Four push keys set the units, zero, atmosphere and switching points on a vacuum gauge's panel controller. Each passes a fingertip's push through the front wall to a small switch on the board behind.

- Depths count back from the wall's front face. The wall is 2.5 mm thick.
- Each key works in a straight-sided opening, 10.4 × 6.0 mm with fully rounded ends. The four openings lie end to end at 12 mm pitch.
- The switch's button is centred on the opening. It is 3.5 mm across, its top lies at 4.4 mm, and it moves 0.25 mm at 1.6 N. It also has to return the key.
- An untouched key must not load the switch. A fully pressed one must still stand above the face.
- Keys are dropped in from behind before the board is fitted, and must not come out at the front.
- Beside two of the keys is a 4.8 mm screw boss, centred 6 mm along and 5.7 mm below the key's centre.
- Use is indoors, at 0 to 45 °C.
- We need 8,000 a year, and tooling must pay back within two years.

All four openings and switches are alike, so one ABS moulding serves them all, and 8,000 a year share one tool.

The 10 × 5.6 mm body has 0.2 mm of clearance all round at its foot, and its oblong shape stops it turning. It stands 1.8 mm proud. A full press takes up 0.2 mm of play and 0.25 mm of switch travel, which leaves 1.35 mm above the face.

A brim behind the wall keeps the key in. It overlaps the opening by 0.8 mm along the sides but only 0.5 mm at the ends: at 12 mm pitch, 0.8 mm there would make neighbouring brims touch. It is 1.7 mm thick in a 1.9 mm space, so the resting key leaves the switch free.

A solid body 5.6 mm thick would sink at the visible top. Two 3 mm cores from behind leave walls of 1.2 to 1.3 mm and a 1.5 mm roof. The web between them, 1.6 mm at its foot, lands on the button. The body's sides and the cores have 1° of draft.

The part in FreeCAD (millimetres):

```python
"""Key. z = 0 is the back of the bezel's front wall, 2.5 mm behind its face; z runs toward the user.

BEZEL_DEPTH and FACE_BACK are the heights of that wall's front and back above the bezel's rear edge.
"""

import math

import FreeCAD as App
import Part
from FreeCAD import Vector

BEZEL_DEPTH = 13
FACE_BACK = 10.5
KEY, KEY_PROUD, KEY_BRIM = (10, 5.6), 1.8, 1.7

Z = Vector(0, 0, 1)
top = BEZEL_DEPTH + KEY_PROUD - FACE_BACK
slope = math.tan(math.radians(1))

# tapered slot: a straight middle with half a cone at each end
r = KEY[1] / 2
r_top = r - top * slope
x = KEY[0] / 2 - r
middle = Part.Face(Part.makePolygon([
    Vector(-x, -r, 0),
    Vector(-x, r, 0),
    Vector(-x, r_top, top),
    Vector(-x, -r_top, top),
    Vector(-x, -r, 0),
])).extrude(Vector(2 * x, 0, 0))
end = Part.makeCone(r, r_top, top, Vector(0, 0, 0), Z, 180)
right = end.rotated(Vector(0, 0, 0), Z, -90).translated(Vector(x, 0, 0))
left = end.rotated(Vector(0, 0, 0), Z, 90).translated(Vector(-x, 0, 0))
key = middle.multiFuse([left, right]).removeSplitter()
key = key.makeFillet(0.7, [e for e in key.Edges if e.BoundBox.ZMin > top - 0.01])

# brim: the switch's button returns it to the bezel
r = (KEY[1] + 2) / 2
x = (KEY[0] + 1.4) / 2 - r
brim = Part.Face(Part.Wire([
    Part.LineSegment(Vector(-x, -r, 0), Vector(x, -r, 0)).toShape(),
    Part.Arc(Vector(x, -r, 0), Vector(x + r, 0, 0), Vector(x, r, 0)).toShape(),
    Part.LineSegment(Vector(x, r, 0), Vector(-x, r, 0)).toShape(),
    Part.Arc(Vector(-x, r, 0), Vector(-x - r, 0, 0), Vector(-x, -r, 0)).toShape(),
])).extrude(Vector(0, 0, -KEY_BRIM))
key = key.fuse(brim).removeSplitter()

# cored beside the stem
depth = KEY_BRIM + top - 1.5
for x in (-2.3, 2.3):
    key = key.cut(Part.makeCone(1.5, 1.5 - depth * slope, depth, Vector(x, 0, -KEY_BRIM)))

result = key
Part.show(result)
```
